The rear drive axle of a pavement sweeper hangs under a welded mild-steel frame, on one of these at each end. Take as datum the point where the axle's centreline meets the inner face of the side plate. That plate is upright, 4.76 mm thick, and may be slotted.

The axle's foot is 15 mm thick and its flat top lies 28 mm above the centreline. It has two clearance holes for M10 bolts, 35 mm inboard and 42 mm ahead of and behind the centreline. The axle must come off from below with one tool.

Over bumps each foot pushes up with 3 kN. The drive also twists the axle about its centreline with 160 N m at peak, shared by both ends.

Stay within 78 mm of the side plate, 70 mm ahead of and behind the centreline, and 45 mm above the foot. We need 200 a year.

The axle unbolts from below with one tool, so the threads must be in this piece. It is a 12.7 mm slab of S235, which welds to the frame and gives the M10 threads 1.27 diameters of length. The drive's twist puts 80 / 0.084 = 950 N on a bolt, which is little for M10.

The pad is 70 × 124 mm, with the bolts on its middle line. Pushed up by 3 kN at 35 mm from the side plate, it sees 105 N m at the weld. Over 124 mm of length that is 105,000 / 3333 = 32 MPa.

It is laser-cut, and the holes are drilled in a jig. Two tabs, 24 mm wide, go into slots in the side plate and set the height and position before welding. They end 0.5 mm short of the plate's outer face, which leaves room for the weld.

CAD program (build123d, mm):

```python
"""Axle pad. The origin is the middle of its underside, 35 mm inboard of the datum and 28 mm above it; x runs toward the side plate, z up."""

from build123d import *

PLATE = 4.76
SLAB = 12.7
FRAME_X = 300
FRAME_OUT = FRAME_X + PLATE
TAB, TAB_PLAY, TAB_SHORT = 24, 0.2, 0.5  # tabs in slots locate the plates for welding
AXLE_PAD_X = 265
AXLE_BOLT_Y = 42


def block(x0, x1, y0, y1, z0, z1, mode=Mode.ADD):
    with Locations((x0, y0, z0)):
        Box(x1 - x0, y1 - y0, z1 - z0, align=Align.MIN, mode=mode)


def tabs(x0, x1, ys, z0, z1, cut=False):
    """Tabs along y on the piece being built, or the slots that take them."""
    play = TAB_PLAY * cut
    for y in ys:
        block(min(x0, x1) - play, max(x0, x1) + play, y - TAB / 2 - play, y + TAB / 2 + play, z0 - play, z1 + play, Mode.SUBTRACT if cut else Mode.ADD)


with BuildPart() as pad:
    with BuildSketch():
        Rectangle(2 * (FRAME_X - AXLE_PAD_X), 2 * AXLE_BOLT_Y + 40)
        with Locations((0, -AXLE_BOLT_Y), (0, AXLE_BOLT_Y)):
            Circle(5, mode=Mode.SUBTRACT)  # M10
    extrude(amount=SLAB)
    tabs(FRAME_X - AXLE_PAD_X, FRAME_OUT - TAB_SHORT - AXLE_PAD_X, (-AXLE_BOLT_Y, AXLE_BOLT_Y), 0, SLAB)

result = pad.part
```
